A research robot carries the group's own computer on top of its frame, between two parallel rails. Measured from the computer's middle, the slotted rails are 20 mm wide, centred at y = −80 and y = 88, with their tops level, and they take M5 nuts. The computer is 50 mm wide and 116 mm long, weighs 230 g, and has two M3 threads in its underside at y = ±45, 7 mm deep. It gives off 15 W and is cooled by the air around it. A fall into the safety ropes can triple its weight for a moment. Two of these supports are needed a year.

The computer is shorter than the gap between the rails, so something must bridge 168 mm. A flat strip does it: 3 mm 5052 sheet, cut by laser, 188 mm long so that it ends flush with the rails' outer edges.

At 30 mm it is narrower than the computer, so 10 mm of the underside stays open to the air on each side. Tripled, the weight is about 7 N; in mid-span that bends the strip with 0.29 N m, or 6.5 MPa.

One M5 hole at each end lets it slide along the rails before it is tightened. Two 3.4 mm holes at ±45 mm take M3 x 8 screws from below, which reach 5 mm into the computer. Their heads hang free between the rails. The corners are rounded to 3 mm.

The part in CadQuery (millimetres):

```python
"""Computer plate. Spans from the top rail to the rear rail; its origin lies under the computer's middle."""

import cadquery as cq

BAR = 20
CLEAR = {2.5: 2.9, 3: 3.4, 4: 4.5, 5: 5.5}  # ISO 273
SHEET = 3
TORSO_D = 280
TOP_RAIL_Y = -38
COMPUTER_AT = (-197, 42)
COMPUTER_HOLES = 45
COMPUTER_PLATE_W = 30
REAR_RAIL_Y = TORSO_D / 2 - BAR / 2

ends = [TOP_RAIL_Y - COMPUTER_AT[1], REAR_RAIL_Y - COMPUTER_AT[1]]
plate = (
    cq.Workplane("XY")
    .center(0, sum(ends) / 2)
    .rect(COMPUTER_PLATE_W, ends[1] - ends[0] + BAR)
    .extrude(SHEET)
    .edges("|Z")
    .fillet(3)
)
for ys, d in ((ends, CLEAR[5]), ((-COMPUTER_HOLES, COMPUTER_HOLES), CLEAR[3])):
    holes = cq.Workplane("XY").pushPoints([(0, y) for y in ys]).circle(d / 2).extrude(SHEET)
    plate = plate.cut(holes)

result = plate
```
